A snap mechanism has two compression springs, each between a crank pin and a rocking seat. Design the piece that takes the spring's force to the pin and keeps the spring straight. All distances are from the pin's centre.

The pin is 5.8 mm in diameter over a length of 2.4 mm, between the crank's boss, 9 mm across, and the pin's own collar of 8 mm. Its other end, 5.05 mm thick, is put through this piece and pressed into the boss. The seat's pivot moves from 35.5 mm away to 29.0 and back at every operation, while the piece swings 127° against the crank. The seat has a guide slot of 2.2 × 4.8 mm in a sleeve 9.2 mm across, which reaches 11.1 mm from the pivot towards the pin. The spring has 14 mm outside and 9.6 mm inside diameter. It sits on the seat 2.6 mm short of the pivot, is 28.3 mm long at rest and 21.8 at dead centre, and pushes with 125 to 283 N. The joint is greased. Quantity: 20,000 a year.

Everything this piece does lies in one plane, so it is blanked from 2 mm DC01 strip, tumbled and zinc plated. The thickness leaves 0.2 mm on each side between boss and collar.

At rest the spring ends 35.5 - 2.6 - 28.3 = 4.6 mm from the pin, so that is where the shoulder stands. It is 14 mm wide, as wide as the spring. Next to it a step 9 mm wide centres the first coils. Across the corners of the strip it measures 9.2 mm, which leaves 0.2 mm a side. Then the blade narrows to 4.6 mm for the seat's slot.

The blade ends 32 mm from the pin. At rest the sleeve begins at 24.4 mm, so 7.6 mm stay engaged and the rod cannot drop out. The eye is 5.95 mm. 283 N on 5.8 × 2 mm is 24 MPa, which mild steel carries easily.

The part in CadQuery (millimetres):

```python
"""Guide rod."""

import cadquery as cq

CRANK_R, ANCHOR_R = 16, 45
PIN_STEP = 5.8
ROD_T, ROD_SHOULDER, ROD_TAIL = 2, 4.6, 4.6
TOGGLE_SPRING = dict(wire=2.2, outer=14)


def and_below(points):
    """Completes an upper half."""
    return points + [(u, -v) for u, v in points[::-1]]


tip, guide = ANCHOR_R - CRANK_R + 3, TOGGLE_SPRING["outer"] / 2 - TOGGLE_SPRING["wire"] - 0.3
base = cq.Workplane("XY").workplane(offset=-ROD_T / 2)
rod = (
    base.polyline(and_below([
        (0, 5),
        (ROD_SHOULDER - 2.8, 7),
        (ROD_SHOULDER, 7),
        (ROD_SHOULDER, guide),
        (ROD_SHOULDER + 4, guide),
        (ROD_SHOULDER + 6, ROD_TAIL / 2),
        (tip, ROD_TAIL / 2),
    ]))
    .close()
    .extrude(ROD_T)
    .union(cq.Workplane("XY").circle(10 / 2).extrude(ROD_T / 2, both=True))
    .cut(cq.Workplane("XY").circle((PIN_STEP + 0.15) / 2).extrude(ROD_T, both=True))
)

result = rod
```
